- The stiff sole of a running robot's foot: it spreads the ankle's load over a soft sole.
- Datum: ankle axis, x forward. The plate's underside lies 39 mm below it.
- Above: an ankle block, 27.8 mm wide, from x = -34 to 74, whose underside is 27 mm below the axis. It is held by four M5 screws from above at x = -28 and 68, 8 mm either side of the middle, with a 4 mm dowel midway in each pair.
- Below: a glued foam sole, 304 x 112 mm, from x = -124 to 180. Nothing hard may reach its edge.
- Loads: landing, 1,550 N at 90 mm behind the ankle; push-off, 140 N m on the toe.
- Dry indoor track, repeated impacts.
- 20 a year; the same for left and right.

The heel landing decides this part. At the rear screws, 28 mm behind the ankle, it bends the plate with 1,550 x 0.062 = 96 N m, just where three holes pierce it.

A flat plate thick enough for that would be heavy. I mill a 3 mm plate with one central rib, 32 mm wide and 12 mm high in all. With the holes taken off, the section has about 4,600 mm⁴, and its top face sees some 165 MPa, with more at the edges of the holes. That is well under the yield of 7075-T6; fatigue is to be tested.

Beyond the ankle block the moment falls, so the rib slopes down to 4 mm towards heel and toe. Between the two screw groups the block above carries the load, and a pocket down to the 3 mm plate saves about 35 g.

The outline stays 7 mm inside the foam all round. The M5 threads and the tight dowel holes go right through, so everything but the underside is cut from above.

The model, in FreeCAD:

```python
"""Foot plate. A thin plate with a rib that runs out toward heel and toe. x = 0 is at the ankle axis; z = 0 is the underside, 39 mm below that axis."""

import math
import FreeCAD as App
import Part
from FreeCAD import Vector

SMALL_DOWEL = 4  # locates the ankle block
HEEL, TOE, HEEL_R, TOE_R = 124, 180, 50, 56
FOOT_PLATE = 3
FOOT_RIB = 12
SOLE_RIM = 7
ADAPTER_WIDTH = 27.8
ADAPTER_DOWELS = [(-28, 0), (68, 0)]
RIB_POCKET = (-16, 56, 10, 8.5)  # in the foot plate's rib, under the adapter: x from, x to, half width and corner
ADAPTER_BOLTS = [(x, y) for x, _ in ADAPTER_DOWELS for y in (-8, 8)]


def belt(wheels, inset=0):
    """The outline of lines and arcs that runs anticlockwise round circles (x, y, radius); a negative radius is a hollow."""
    wheels = [(Vector(x, y, 0), r - inset) for x, y, r in wheels]
    normals = []
    for (a, ra), (b, rb) in zip(wheels, wheels[1:] + wheels[:1]):
        normals.append(math.atan2((b - a).y, (b - a).x) - math.acos((ra - rb) / (b - a).Length))
    edges = []
    for k, (centre, r) in enumerate(wheels):
        (ahead, r_ahead), come, go = wheels[(k + 1) % len(wheels)], normals[k - 1], normals[k]
        sweep_angle = (go - come) % math.tau if r > 0 else -((come - go) % math.tau)
        rays = [Vector(math.cos(t), math.sin(t), 0) for t in (come, come + sweep_angle / 2, go)]
        edges.append(Part.Arc(*[centre + ray * r for ray in rays]).toShape())
        edges.append(Part.makeLine(centre + rays[2] * r, ahead + rays[2] * r_ahead))
    return Part.Face(Part.Wire(edges))


def oblong(x0, x1, y0, y1, r):
    return belt([(x0 + r, y0 + r, r), (x1 - r, y0 + r, r), (x1 - r, y1 - r, r), (x0 + r, y1 - r, r)])


def slab(outline, z0, z1):
    return outline.translated(Vector(0, 0, z0)).extrude(Vector(0, 0, z1 - z0))


def holes(d, z0, z1, spots):
    return [Part.makeCylinder(d / 2, z1 - z0, Vector(x, y, z0)) for x, y in spots]


def sole_outline(inset=0):
    return belt([(HEEL_R - HEEL, 0, HEEL_R), (TOE - 38, 38 - TOE_R, 38), (TOE - 38, TOE_R - 38, 38)], inset)


back, front = 18 - HEEL, TOE - 18
rib = [(back, 0), (front, 0), (front, FOOT_PLATE + 1), (ADAPTER_BOLTS[-1][0] + 12, FOOT_RIB), (ADAPTER_BOLTS[0][0] - 12, FOOT_RIB), (back, FOOT_PLATE + 1)]
profile = Part.makePolygon([Vector(x, ADAPTER_WIDTH, z) for x, z in rib + rib[:1]])
plate = Part.Face(profile).extrude(Vector(0, -2 * ADAPTER_WIDTH, 0))
plate = plate.common(slab(belt([(back + 17, 0, 16), (front - 17, 0, 16)]), 0, FOOT_RIB))
plate = plate.fuse(slab(sole_outline(SOLE_RIM), 0, FOOT_PLATE)).removeSplitter()

x0, x1, half, corner = RIB_POCKET
plate = plate.cut(slab(oblong(x0, x1, -half, half, corner), FOOT_PLATE, FOOT_RIB))
plate = plate.cut(holes(5, 0, FOOT_RIB, ADAPTER_BOLTS))
plate = plate.cut(holes(SMALL_DOWEL, 0, FOOT_RIB, ADAPTER_DOWELS))

result = plate
Part.show(result)
```
